A palm-sized quadcopter has a right-angle gearbox in each arm, and this piece holds its motor and lower bush square to each other; the datum is the rotor axis at the arm's top face, with the motor toward -x. The motor (8 x 16 mm, axis z = -5.05, front face x = -7.6, running hot) has a pinion of 1.7 mm tip radius reaching x = -4.6, the 3 x 3 mm bush stands on z = -8.5, the teeth of a crown wheel of 5.9 mm radius turn above z = -3.9, and a cap with a 12.16 mm bore, which holds the upper bush, must be centred and stand at z = -5.05. It lies in a pod of 6.85 mm bore radius and, toward the motor, a channel 9.6 mm wide, both closed at z = -9.2; in the pod a ring of 5.7 mm inner radius, open 9.2 mm wide toward the motor, may surround it below z = -5.85; the motor's torque reaches 2.1 mN m, and 1.2 million are made a year.

Alignment decides this piece, so one moulding holds motor, bush and cap. I choose PA6, which stays tough beside a hot motor in walls of 0.65 mm.

The can's lowest line is only 0.15 mm above the closed underside, too little for a wall. The sleeve therefore grips from the sides, and is open 4.6 mm wide above and below. It is 11.2 mm long. The first 5 mm have a 7.9 mm bore, a 0.1 mm press on the can, and the rest opens as a lead-in.

The gear cup has a radius of 5.6 mm to stand inside the ring, and is squared to 8.6 mm toward the motor. Its flange of 6.74 mm radius carries the cap at z = -5.05. A 12.22 mm pilot centres the cap with a 0.06 mm press, and ends 0.25 mm below the crown wheel's teeth.

The mould parts through the motor's axis, level with the flange. A slide forms the motor's bore. A flat at x = 6.25 leaves room for the gate's scar.

The part in build123d (millimetres):

```python
"""Motor carrier."""

import math
from build123d import *

DRAFT = 1.0
PIN_DRAFT = 0.6
SEAT_PRESS = 0.1
ARM_DEPTH = 9.2
MOTOR_D = 8
MOTOR_FACE = -7.6
MOTOR_Z = -5.05
CROWN_HUB = (-4.85, -2.4)
END_PLAY = (0.03, 0.13)  # the spindle's room under its collar, and over the wheel's hub
BUSH_D = 3
BUSH_LENGTH = 3
BUSH_SEATS = (-8.5, CROWN_HUB[1] + END_PLAY[1])
CUP_R, CUP_WALL, CUP_BLOCK, FLANGE_R, PILOT_R, PILOT_TOP = 5.6, 0.65, 8.6, 6.74, 6.11, -4.15
SLEEVE_LENGTH, SLEEVE_GRIP, SLEEVE_WINDOW, PINION_HOLE_D = 11.2, 5, 4.6, 4.4
FLANGE_FLAT = 6.25  # leaves room in the pod for the gate's scar
BUSH_BOSS_D = 4.6


def tan(degrees):
    return math.tan(math.radians(degrees))


def inset(points, by):
    """A counter-clockwise outline with each edge moved inward by its own amount."""
    lines = []
    for (ax, ay), (bx, by_), amount in zip(points, [*points[1:], points[0]], by):
        length = math.hypot(bx - ax, by_ - ay)
        nx, ny = (ay - by_) / length, (bx - ax) / length
        lines.append((nx, ny, nx * ax + ny * ay + amount))
    return [((c * e - b * f) / (a * e - b * d), (a * f - c * d) / (a * e - b * d)) for (a, b, c), (d, e, f) in zip([lines[-1], *lines], lines)]


def drafted(points, z, bottom, top, lean=DRAFT, wall=0.0):
    """A prism with this outline at height z, whose sides lean inward as they rise and stand in by wall."""
    leans = lean if isinstance(lean, list) else [lean] * len(points)
    with BuildPart() as prism:
        for level in (bottom, top):
            with BuildSketch(Plane.XY.offset(level)):
                Polygon(*inset(points, [wall * math.hypot(1, tan(a)) + (level - z) * tan(a) for a in leans]), align=None)
        loft(ruled=True)
    return prism.part


def rectangle(x0, x1, y0, y1):
    return [(x0, y0), (x1, y0), (x1, y1), (x0, y1)]


def slab(x0, x1, y0, y1, z0, z1):
    with BuildPart() as block:
        with Locations(((x0 + x1) / 2, (y0 + y1) / 2, (z0 + z1) / 2)):
            Box(abs(x1 - x0), abs(y1 - y0), abs(z1 - z0))
    return block.part


def turned(profile):
    """A body of revolution about z from its (radius, height) corners; a third number rounds the corner."""
    with BuildPart() as body:
        with BuildSketch(Plane.XZ) as section:
            Polygon(*[corner[:2] for corner in profile], align=None)
            for r, z, size in (corner for corner in profile if len(corner) == 3):
                fillet(section.vertices().sort_by_distance((r, z, 0))[0], size)
        revolve(axis=Axis.Z)
    return body.part


def peg(d, root, tip, draft=PIN_DRAFT):
    """A boss, or the core pin of a hole: d across at its tip and wider toward its root."""
    return turned([(0, root), (d / 2 + abs(tip - root) * tan(draft), root), (d / 2, tip), (0, tip)])


MOTOR_PLANE = Plane((MOTOR_FACE, 0, MOTOR_Z), x_dir=(0, 0, 1), z_dir=(1, 0, 0))


def cup_body(wall=0.0):
    """The gear cup, squared off toward the motor, with a flange and a pilot for the cap; with a wall, the room in it."""
    half = CUP_BLOCK / 2 - wall
    with BuildPart() as cup:
        if wall:
            floor = BUSH_SEATS[0] - CUP_WALL + wall
            add([peg(2 * (CUP_R - wall) - 0.1, 0, floor), peg(2 * (PILOT_R - wall), 0, MOTOR_Z), drafted(rectangle(MOTOR_FACE + wall + 0.3, 0, -half, half), MOTOR_Z, floor, 0, -PIN_DRAFT)])
        else:
            add(turned([(0, -ARM_DEPTH), (CUP_R - 0.05, -ARM_DEPTH), (CUP_R, MOTOR_Z - CUP_WALL), (FLANGE_R, MOTOR_Z - CUP_WALL), (FLANGE_R, MOTOR_Z),
                        (PILOT_R, MOTOR_Z), (PILOT_R, PILOT_TOP - 0.25), (PILOT_R - 0.2, PILOT_TOP), (0, PILOT_TOP)]))
            add(drafted(rectangle(MOTOR_FACE + 0.1, 0, -half, half), MOTOR_Z, -ARM_DEPTH, MOTOR_Z, -PIN_DRAFT))
    return cup.part


def motor_seat():
    """The sleeve's bore with the pinion's way into the cup."""
    r = (MOTOR_D - SEAT_PRESS) / 2
    with BuildPart() as seat:
        with Locations(MOTOR_PLANE):
            add(turned([(0, 2.2), (PINION_HOLE_D / 2, 2.2), (PINION_HOLE_D / 2, 0), (r, 0), (r, -SLEEVE_GRIP), (r + 0.14, -SLEEVE_LENGTH + 0.4), (r + 0.33, -SLEEVE_LENGTH - 0.1), (r + 0.5, -SLEEVE_LENGTH - 15), (0, -SLEEVE_LENGTH - 15)]))
    return seat.part


def bush_seat(shoulder, way):
    r = (BUSH_D - SEAT_PRESS) / 2
    return turned([(radius, shoulder + way * z) for radius, z in ((0, -1.5), (1, -1.5), (1, 0), (r, 0), (r, BUSH_LENGTH - 0.4), (r + 0.4, BUSH_LENGTH + 0.3), (0, BUSH_LENGTH + 0.3))])


with BuildPart() as carrier:
    with BuildSketch(MOTOR_PLANE.offset(-SLEEVE_LENGTH)):
        Circle(MOTOR_D / 2 + 0.72)
        Rectangle(2 * (ARM_DEPTH + MOTOR_Z) - 0.2, 20, mode=Mode.INTERSECT)
    extrude(amount=SLEEVE_LENGTH + 0.9)
    add(slab(MOTOR_FACE - SLEEVE_LENGTH - 1, MOTOR_FACE, -SLEEVE_WINDOW / 2, SLEEVE_WINDOW / 2, -12, 0), mode=Mode.SUBTRACT)
    add(cup_body())
    add([cup_body(CUP_WALL), motor_seat()], mode=Mode.SUBTRACT)
    add(peg(BUSH_BOSS_D, BUSH_SEATS[0] - 0.2, BUSH_SEATS[0] + BUSH_LENGTH - 0.1))
    add(bush_seat(BUSH_SEATS[0], 1), mode=Mode.SUBTRACT)
    split(bisect_by=Plane.YZ.offset(FLANGE_FLAT), keep=Keep.BOTTOM)

result = carrier.part
```
